Design the removable nose fairing of a small electric aircraft. Datum: the body's front face x = 0 (forward), centreline y = 0, belly z = 0.

- The body there is 162 mm wide and 147 mm high, with corner radii of 11 mm above and 6 mm below.
- Fixing holes of 3.2 mm lie at x = -16: one in each side panel at z = 11 (inner faces y = ±75), and two at y = ±40 in a top plate whose underside is at z = 132.
- The body's front face is a 6 mm plywood frame. It is open within y = ±70 from z = 40 to 132, and has a socket 8.6 mm square ahead of each lower fixing hole, from y = ±66.5 to ±75.1 and z = 6.7 to 15.3.
- A battery and its holder reach in to x = 90, within y = ±26 and z = 39 to 81, on a tray up to 64 mm wide.
- The undercarriage mount fills x = 0 to 27, y = ±50, up to z = 13. The nose slides on over it from ahead.
- An airspeed probe, 4 mm across with a 7 mm collar 55 mm behind its tip, points forward at z = 95. Its tip must stand at least 35 mm clear of the nose.

Air load at 25 m/s is about 9 N. Five a year.

The shape is curved both ways and carries only 9 N, so it should be a thin shell. At five a year a mould can't pay, and nylon powder printing needs no tool or supports.

I loft it over 155 mm from the body's section to a tip about 9 mm across, centred on the probe. The wall is 0.8 mm. The inside corners are rounder than the outside ones, which thickens them to about 1.4 mm and makes four stiff lines along the shell.

The last 14 mm are solid. The probe goes in from behind through a 4.4 mm hole, and its collar stops against the solid's rear face, which leaves 41 mm standing out. Glue keeps it from being pushed back.

A 2 mm flange closes the rear edge and is open in the middle for battery and tray. Four lugs, 8 mm square, reach back from it inside the body, with 2.3 mm pilot holes for tapping screws. Their ends are chamfered to find their way in. A notch 100.8 mm wide and 19 mm high clears the undercarriage mount.

The model, in CadQuery:

```python
"""Nose. The body's front face, x = 0 in the brief, is at x = 156 here; y and z are the brief's."""

import math
import cadquery as cq

PLY = 3
THICK_PLY = 6
BALSA = 3
PRINT_PLAY = 0.2
SHELL, SHELL_CORNER = 0.8, 0.6  # wall; the corners are rounder inside by so much, and so 1.4 thick: longerons
PILOT_29 = 2.3
POD_HALF, POD_HEIGHT, POD_END = 81, 147, 150
TOP_RADIUS, BELLY_RADIUS, SILL = 11, 6, 135
SIDE_OUT = POD_HALF - BALSA
SIDE_IN = SIDE_OUT - PLY
FRAME_TOP = SILL - PLY
NOSE_SEAM = POD_END + THICK_PLY
SHELL_SCREW_X = 140
SHELL_SCREW_Z = 11
LUG_WIDTH, LUG_HEIGHT, LUG_NOSE = 8, 8, 5
UPPER_LUG_Y, FLANGE = 40, 2
NOSE_ROWS = [(NOSE_SEAM, POD_HALF, 0, POD_HEIGHT, TOP_RADIUS, BELLY_RADIUS), (187, 79, 1, 146, 11, 8), (218, 71, 7.5, 141, 11, 10), (249, 57, 24, 131, 11, 10),
             (280, 34.5, 54.5, 115, 10, 10), (311, 4.5, 90.5, 99.5, 3.5, 3.5)]
PITOT_D = 4
PITOT_Z = 95
GEAR_HALF = 50
GEAR_FRONT = 183
SIDES = (1, -1)  # left, right


def across(x):
    """A plane across the body at x; a sketch's x and y on it are the body's y and z."""
    return cq.Workplane("YZ", origin=(x, 0, 0))


def block(x0, x1, y0, y1, z0, z1):
    return cq.Workplane(origin=(x0, y0, z0)).box(x1 - x0, y1 - y0, z1 - z0, centered=False)


def pod_section(x, half, bottom, top, above, below):
    return (
        across(x)
        .moveTo(below - half, bottom)
        .lineTo(half - below, bottom)
        .tangentArcPoint((half, bottom + below), relative=False)
        .lineTo(half, top - above)
        .tangentArcPoint((half - above, top), relative=False)
        .lineTo(above - half, top)
        .tangentArcPoint((-half, top - above), relative=False)
        .lineTo(-half, bottom + below)
        .tangentArcPoint((below - half, bottom), relative=False)
        .close()
        .val()
    )


def hull(rows, wall=0):
    """Lofts the rows; with a wall, the room inside."""
    sections = []
    for k, (x, half, bottom, top, above, below) in enumerate(rows):
        a, b = rows[max(k - 1, 0)], rows[min(k + 1, len(rows) - 1)]
        side, floor, roof = (wall * math.hypot(1, (b[i] - a[i]) / (b[0] - a[0])) for i in (1, 2, 3))
        radii = (min(r + SHELL_CORNER, 0.8 * (half - side)) if wall else r for r in (above, below))
        sections.append(pod_section(x, half - side, bottom + floor, top - roof, *radii))
    return cq.Workplane(obj=cq.Solid.makeLoft(sections))


def shell_mounts(face, toward):
    """Four lugs reach from the shell's flange into the body: two are screwed through the sides, two through the top plate."""
    screw_x = -toward * SHELL_SCREW_X
    lug = (
        block(SHELL_SCREW_X - abs(face) - FLANGE, LUG_NOSE, -LUG_WIDTH / 2, LUG_WIDTH / 2, -LUG_HEIGHT - PRINT_PLAY, -PRINT_PLAY)
        .faces(">X").edges().chamfer(0.8)
        .faces(">Z").workplane(origin=(0, 0, 0)).hole(PILOT_29)
        .val()
    )
    lugs = []
    for s in SIDES:
        lugs.append(lug.moved(cq.Plane((screw_x, s * SIDE_IN, SHELL_SCREW_Z), (toward, 0, 0), (0, s, 0)).location))
        lugs.append(lug.moved(cq.Plane((screw_x, s * UPPER_LUG_Y, FRAME_TOP), (toward, 0, 0), (0, 0, 1)).location))
    return cq.Workplane().newObject(lugs)


def shell_opening(x, depth):
    """What a flange leaves open."""
    def pane(half, bottom, top):
        return (
            across(x).center(0, (bottom + top) / 2)
            .rect(2 * half, top - bottom).extrude(depth)
            .edges("|X").fillet(6)
        )

    return (
        pane(75, 19, FRAME_TOP - LUG_HEIGHT - 3)
        .union(pane(62, 7, 30))
        .union(pane(33, 60, POD_HEIGHT - 7))
    )


tip = NOSE_ROWS[-1][0]
room = hull(NOSE_ROWS, SHELL).intersect(
    block(NOSE_SEAM + FLANGE, tip - 14, -POD_HALF, POD_HALF, 0, POD_HEIGHT)
)
pitot = across(tip - 20).center(0, PITOT_Z).circle(PITOT_D / 2 + PRINT_PLAY).extrude(20)

result = (
    hull(NOSE_ROWS)
    .cut(room)
    .cut(shell_opening(NOSE_SEAM, FLANGE + 1))
    .cut(block(NOSE_SEAM, GEAR_FRONT + 0.4, -GEAR_HALF - 0.4, GEAR_HALF + 0.4, -1, 19))
    .cut(pitot)
    .union(shell_mounts(NOSE_SEAM, -1))
)
```
